A battery and an action camera, 0.4 kg together, ride on this plate, the upper deck of a quadcopter. Positions are from the frame's centre, x right, y to the nose.

- It rests on eight posts with M3 threads at (±12, ±30) and (±12, ±71), and is screwed down from above.
- Two upright camera plates beneath it each have two square-cornered tabs, 5.8 mm long and 2.0 to 2.1 mm thick, at (±12, 38) and (±12, 63.2), long side along y. They reach 2 mm above the posts' ends.
- At full throttle the payload presses with 32 N, midway between the posts at y = ±30.
- A 20 mm strap goes round the plate at y = 0 and must not creep fore or aft.
- A tilted camera's lens, 14 mm across, may rise on the centre line ahead of y = 68.
- Low mass; edges that don't cut the strap.
- Yearly need: 5,000.

The span between the middle posts sets the strength. With 32 N at the centre of 60 mm, the moment is 480 N mm. A 2 mm plate with about 20 mm of width left between its windows sees 6 x 480 / (20.4 x 2²) = 35 MPa. Phenolic laminate bears roughly 100 MPa, so 2 mm is enough, and the tabs end flush with its upper face.

The outline is routed. It swells to shoulders about 31 mm apart along y, with a waist between them, and the strap lies in that waist. A notch in the nose, more than 16 mm wide ahead of y = 68, lets the lens rise. Windows along its whole length save mass.

The four tab slots are 6 x 2.2 mm, with dogbones because a round cutter leaves no square corners. The outline and windows are chamfered by 0.2 mm on both faces, since a sharp laminate edge would saw through the strap.

The part in CadQuery (millimetres):

```python
"""Top plate."""

import math
import cadquery as cq

TOP_T = 2
CAMERA_T = 2
EDGE_BREAK = 0.2
M3_CLOSE = 3.2
STANDOFF_X = 12
STANDOFF_END_Y = 71
STANDOFF_MID_Y = 30
BODY_HALF_W = 15.5
TAB_PLAY = 0.2  # along and across, for sheet that is up to 0.1 over its thickness
TAB_REAR_Y = 38
TAB_FRONT_Y = 63.2
SLOT_L = 6
SLOT_W = CAMERA_T + TAB_PLAY
RELIEF_D = 1.5
DOGBONE_R = 0.5  # clears the square corners of tabs and slots
DOGBONE = DOGBONE_R / math.sqrt(2)
TOP_OUTLINE = [(0, -64.3, 4.5), (7.8, -74.4, 4), (BODY_HALF_W, -74.4, 3.5), (BODY_HALF_W, -28.5, 22), (22.5, -15.2, 6),
               (17.3, 2, 45), (20.3, 16.2, 4), (BODY_HALF_W, 29, 30), (BODY_HALF_W, 74.5, 3.3), (8.9, 74.5, 3.3),
               (7.4, 60.2, 7)]
TOP_CENTRE_WINDOWS = [[(0, 36.3, 1.8), (7.9, 49.3, 1.5), (5.8, 53.6, 1.2), (0, 52.6, 20)],
                      [(0, -43.8, 1.6), (5.4, -25.3, 1.5), (0, -16.3, 2)]]
TOP_SIDE_WINDOWS = [[(3.9, 25.7, 1.2), (3.9, 7.5, 1.2), (12.4, 21.4, 1.1), (8.3, 22.3, 6)],
                    [(12.5, 10.2, 1.1), (4, 0, 2), (4, -11.7, 2), (11.5, -23, 1.8), (16.1, -14.7, 1.5), (12.5, -5.5, 25)],
                    [(9.5, -35, 1.1), (4, -47.5, 2), (4, -58.7, 2), (9.5, -66.3, 1.1)]]


def flipped(corners, sx=1, sy=1):
    return [(sx * x, sy * y, r) for x, y, r in corners]


def whole(half):
    """The corners of an outline that is symmetric about the y axis."""
    return half + flipped([c for c in reversed(half) if c[0]], sx=-1)


def windows(centre, side):
    return [whole(w) for w in centre] + side + [flipped(w, sx=-1) for w in side]


def blends(corners):
    """Anticlockwise round an outline, each corner's arc: its start, middle and end."""
    if sum(a[0] * b[1] - b[0] * a[1] for a, b in zip(corners, corners[1:] + corners[:1])) < 0:
        corners = corners[::-1]
    points, arcs = [cq.Vector(x, y) for x, y, _ in corners], []
    for k, corner in enumerate(points):
        come, go = (corner - points[k - 1]).normalized(), (points[(k + 1) % len(points)] - corner).normalized()
        turn = math.atan2(come.cross(go).z, come.dot(go))
        radius = math.copysign(corners[k][2], turn)
        leg = radius * math.tan(turn / 2)
        start = corner - come * leg
        centre = start + cq.Vector(-come.y, come.x) * radius
        middle = centre + (corner - centre).normalized() * abs(radius)
        arcs.append((start, middle, corner + go * leg))
    return arcs


def rounded(corners):
    """The closed outline through the corners, each with its radius."""
    arcs = blends(corners)
    last = arcs[-1][2]
    outline = cq.Workplane("XY").moveTo(last.x, last.y)
    for start, middle, end in arcs:
        outline = outline.lineTo(start.x, start.y).threePointArc((middle.x, middle.y), (end.x, end.y))
    return outline.close()


def pair(x, y):
    return [(x, y), (-x, y)]


NOSE_POSTS = pair(STANDOFF_X, STANDOFF_END_Y) + pair(STANDOFF_X, STANDOFF_MID_Y)
TAIL_POSTS = pair(STANDOFF_X, -STANDOFF_END_Y) + pair(STANDOFF_X, -STANDOFF_MID_Y)
LOWER_SLOTS = pair(STANDOFF_X, TAB_FRONT_Y)
TOP_SLOTS = LOWER_SLOTS + pair(STANDOFF_X, TAB_REAR_Y)


def slot_reliefs(slots):
    """Centres of the reliefs that clear the two inner corners of each tab slot."""
    return [(x - math.copysign(SLOT_W / 2, x), y + end * (SLOT_L - RELIEF_D) / 2) for x, y in slots for end in (1, -1)]


def tab_slots(slots):
    """A sketch of the tab slots, with their reliefs and dogbones."""
    return (
        cq.Sketch()
        .push(slots)
        .rect(SLOT_W, SLOT_L)
        .rect(SLOT_W - 2 * DOGBONE, SLOT_L - 2 * DOGBONE, mode="c", tag="dogbones")
        .reset()
        .vertices(tag="dogbones")
        .circle(DOGBONE_R)
        .reset()
        .push(slot_reliefs(slots))
        .circle(RELIEF_D / 2)
        .reset()
        .clean()
    )


plate = rounded(whole(TOP_OUTLINE)).extrude(TOP_T)
for window in windows(TOP_CENTRE_WINDOWS, TOP_SIDE_WINDOWS):
    plate = plate.cut(rounded(window).extrude(TOP_T))

# The edges of both faces: left sharp, they cut wires, strap and fingers.
plate = plate.faces("|Z").edges().chamfer(EDGE_BREAK)

plate = plate.cut(cq.Workplane("XY").placeSketch(tab_slots(TOP_SLOTS)).extrude(TOP_T))
plate = plate.cut(cq.Workplane("XY").pushPoints(NOSE_POSTS + TAIL_POSTS).circle(M3_CLOSE / 2).extrude(TOP_T))

result = plate
```
